We need the foot that spreads the load of one leg of a robot stand onto a concrete floor and ties it down. The leg is a square steel tube, 152.4 mm outside with a 6.35 mm wall, and stands upright on the middle of the foot. Four M20 floor anchors hold the foot; they must be at least 180 mm apart, and a socket must reach each nut beside the tube.

In the worst stop of the robot the leg presses down with 35 kN or pulls up with 25 kN, and pushes 7 kN sideways. The foot may stand out up to 75 mm beyond the tube's faces and be up to 25 mm thick. The shed is dry but dusty. We build 800 a year.

The pull of 25 kN decides the plate, since pressing is easy: 35 kN on 270 x 270 mm is only 0.5 MPa on the concrete.

The foot is a flat square of S235, which welds readily to the steel leg. It is laser-cut, holes included, so nothing is left to drill. The four 22 mm holes are 206 mm apart, 103 mm from each centreline. That puts each anchor 26.8 mm outside the planes of the tube's faces, where a socket fits.

With the pull shared equally, two anchors on one side carry 12.5 kN. On a 26.8 mm lever they bend the plate along the tube's face with 335 N m. At 19.05 mm thick and 270 mm wide, the section modulus is 16,300 mm³, so the stress is about 21 MPa. Across a corner of the tube, which is rounded to 12.7 mm, it is higher: one anchor's 6.25 kN on a 43 mm lever bends a section 177 mm wide with 270 N m, which makes about 25 MPa. S235 of this thickness yields at 225 MPa. The thickness is there for stiffness, so that the leg does not rock. The corners are rounded to 10 mm, and the edge stands out 58.8 mm from the tube.

CAD program (CadQuery, mm):

```python
"""Pedestal foot."""

import cadquery as cq

CLEAR = {3: 3.4, 4: 4.5, 5: 5.5, 6: 6.6, 8: 9, 10: 11, 12: 13.5, 16: 17.5, 20: 22, 24: 26}
STAND_FOOT = (270, 19.05)


def pedestal_foot():
    size, thickness = STAND_FOOT
    half = size / 2
    pitch = 2 * (half - 32)
    return (
        cq.Workplane("XY")
        .box(size, size, thickness, centered=(True, True, False))
        .edges("|Z")
        .fillet(10)
        .faces(">Z")
        .workplane(origin=(0, 0, thickness))
        .rarray(pitch, pitch, 2, 2)
        .hole(CLEAR[20])
    )


result = pedestal_foot()
```
